Inside a mains power supply, a board carrying up to 400 V sits 4.2 mm above an earthed steel floor. This part keeps the two apart, and covers the side walls next to the board.

Datum: case lower left front corner; x right, y rearward, z up; mm.
- Floor top z 0.8; wall inner faces x 0.8 and 85.2.
- Live zone y 30–150; board x 3.5–82.5, underside z 5. Live screw heads under it hang to z 2.6.
- Standoffs 5.5 across at (8, 37), (78, 37) and (40.5, 131.5).
- A moving latch spring occupies the left wall up to y 72.5; keep off it.
- A lip on top of the right wall reaches in to x 82.8, up to y 35.
- Cover flanges lie against both walls down to z 29. Film on their inner faces hangs to z 24; no bare steel may show between the two.
- V-0; laid in by hand from above.
- 300,000 a year.

A thin sheet that insulates, folds and does not burn is enough: polycarbonate V0 film, 0.4 mm, cut on a steel-rule die and creased hot into a tray. It uses little of the 4.2 mm under the board, and leaves 1.4 of the 1.8 mm under the live screw heads.

The tray covers the floor from y 30 to 150. Its sides rise to z 28.5, which is 0.5 mm short of the cover's flanges, so the flanges cannot catch them as the cover goes on. The film hanging from the cover reaches z 24, so the two overlap by 4.5 mm. It passes only 0.4 mm inside the tray's sides, so the tray is backed with adhesive and pressed against floor and walls, which keeps the sides out of its way.

On the left the side starts at y 74, just behind the latch spring. The wall ahead of that stays bare, with 2.7 mm of floor beside it, and must rely on its distance from live parts. On the right the side starts at y 37, to clear the lip on its way down. From y 30 to 37 that wall stays bare too, with 2.7 mm of floor beside it, and must also rely on its distance from live parts.

Holes of 6.5 mm clear the standoffs by 0.5 mm all round, so the film drops over them easily.

The model, in CadQuery:

```python
"""Liner."""

import cadquery as cq

width = 86
height = 40
sheet = 0.8
film, liner_y, liner_side_y, liner_top = 0.4, (30, 150), (74, 37), 28.5
board_x = (3.5, 82.5)
posts = [(x, y) for y in (37, 187) for x in (8, 78)] + [(40.5, 131.5)]
bushes = {3: (5.5, 4.2), 4: (7, 5.4)}


def block(x, y, z):
    return cq.Workplane("XY", origin=(x[0], y[0], z[0])).box(
        x[1] - x[0], y[1] - y[0], z[1] - z[0], centered=False
    )


inner = sheet + film
outside = block((sheet, width - sheet), liner_y, (sheet, liner_top)).edges("|Y and <Z").fillet(1 + film)
inside = block((inner, width - inner), (0, 200), (inner, height)).edges("|Y and <Z").fillet(1)

liner = (
    outside.cut(inside)
    .cut(block((0, board_x[0]), (0, liner_side_y[0]), (0, height)))
    .cut(block((board_x[1], width), (0, liner_side_y[1]), (0, height)))
    .cut(cq.Workplane("XY").pushPoints(posts).circle((bushes[3][0] + 1) / 2).extrude(2))
)

result = liner
```
